A lid hangs from a press by two ball joints and tilts up to 5 degrees. A spring and plunger level it again, and this part houses them. Heights are in mm above the lid's carrier plate.

- It stands in a round seat of 15.1 diameter, 1.5 deep, in the carrier plate. An M6 screw comes up through the seat and ends 6.5 above the plate.
- The press's tool plate is at 40. The lid tilts about an axis at 16.
- The plunger, 11.96 in diameter and 10 long, must slide freely, with its top at 16. It is hollow from below, 9.5 in bore and 8.5 deep, and the spring reaches up into it.
- The spring under it has an outer diameter of 9 and a wire of 1.1. It starts at 4.5 and pushes with 38 N.
- A pin from the tool plate reaches down to the plunger. Its foot is 10 in diameter and 5 high, its neck 7 in diameter. It can sit 0.25 off centre, and the lid can shift 0.5 each way.
- Screw heads nearby leave a circle of 24 diameter free.
- Greased once. Forty a year.

This is a sleeve with a floor. The joints carry the press force, so it sees only the spring's 38 N, and a 1.5 mm wall is ample: 15 mm outside, 12 mm bore where the plunger runs. The plunger has 0.04 mm of play in it.

The bore is 34 mm deep and leaves a 6 mm floor, one diameter of thread for the M6 screw. With the seat's 1.5 mm taken off, the floor's upper face lies at 4.5 mm, where the spring must start. The screw's tip stands 2 mm up inside the spring, whose bore is 6.8 mm.

The sleeve is 40 mm long and ends 1.5 mm under the tool plate, so the greased faces are covered. At full tilt its rim rises by at most 7.5 x sin 5° = 0.65 mm and stays clear of the tool plate.

To clear the pin, the bore opens to 12.8 mm from 17 mm above the carrier plate up to the mouth. At full tilt and shift the edge of a plain 12 mm bore's mouth, 22.2 mm above the tilt axis, would come to 6 x cos 5° - 22.2 x sin 5° - 0.5 = 3.54 mm from the pin's axis, only 0.04 mm outside the neck. The sleeve can sit 0.05 mm off centre in its seat and the pin 0.25 mm, so the two could foul by 0.26 mm. The wider bore gains 0.4 mm, so 0.14 mm stays free at the worst. It starts as low as 17 mm for the sake of the pin's foot: a plain bore could foul the foot's upper edge by 0.2 mm, and this one stays 0.1 mm clear. It leaves a 1.1 mm wall and does not touch the plunger's guide, where a 0.3 mm chamfer leads the plunger in.

Free-cutting steel bar turns and bores well in one chucking, which keeps bore and outside true. It is blackened.

CAD program (build123d, mm):

```python
"""Centre post. A sleeve over the spring and the plunger that square the lid; the two floating joints carry the thrust.
Z runs up from the sleeve's underside, which lies 1.5 below the top of the carrier plate."""

from collections import namedtuple
from build123d import *

Thread = namedtuple("Thread", "d pitch core clear head key counterbore", defaults=(0, 0, 0, 0))
M6 = Thread(6, 1, 5, 6.6, 10, 5, 11)
EDGE = 0.5
LEAD_IN = 0.3
CENTRE_D = 15
CENTRE_L = 40
CENTRE_BORE, CENTRE_FLOOR = 12, 6
MOUTH_BORE, GUIDE_TOP = 12.8, 18.5  # above the plunger's guide the bore opens, to clear the pin at full tilt and shift
UP = (Align.CENTER, Align.CENTER, Align.MIN)
X = Vector(1, 0, 0)
Z = Vector(0, 0, 1)


def place(origin, z_dir=Z, x_dir=X):
    return Plane(origin=origin, x_dir=x_dir, z_dir=z_dir).location


def beneath(spots):
    return Locations(*[place((x, y, 0), -Z) for x, y in spots])


def rounds(start, *steps, mode=Mode.ADD):
    """Diameters and lengths, one after the other along z."""
    for d, length in steps:
        with Locations((0, 0, start)):
            Cylinder(d / 2, length, align=UP, mode=mode)
        start += length


def chamfered(d, depth):
    CounterSinkHole(d / 2, d / 2 + LEAD_IN, depth, 90)


def rim(part, end):
    """The outer edges of the top (-1) or bottom (0) face."""
    return part.faces().sort_by(Axis.Z)[end].outer_wire().edges()


with BuildPart() as post:
    rounds(0, (CENTRE_D, CENTRE_L))
    chamfer(rim(post, 0) + rim(post, -1), EDGE)
    with Locations((0, 0, CENTRE_L)):
        chamfered(MOUTH_BORE, CENTRE_L - GUIDE_TOP)
    with Locations((0, 0, GUIDE_TOP)):
        chamfered(CENTRE_BORE, GUIDE_TOP - CENTRE_FLOOR)
    with beneath([(0, 0)]):
        chamfered(M6.d, CENTRE_FLOOR)

result = post.part
```
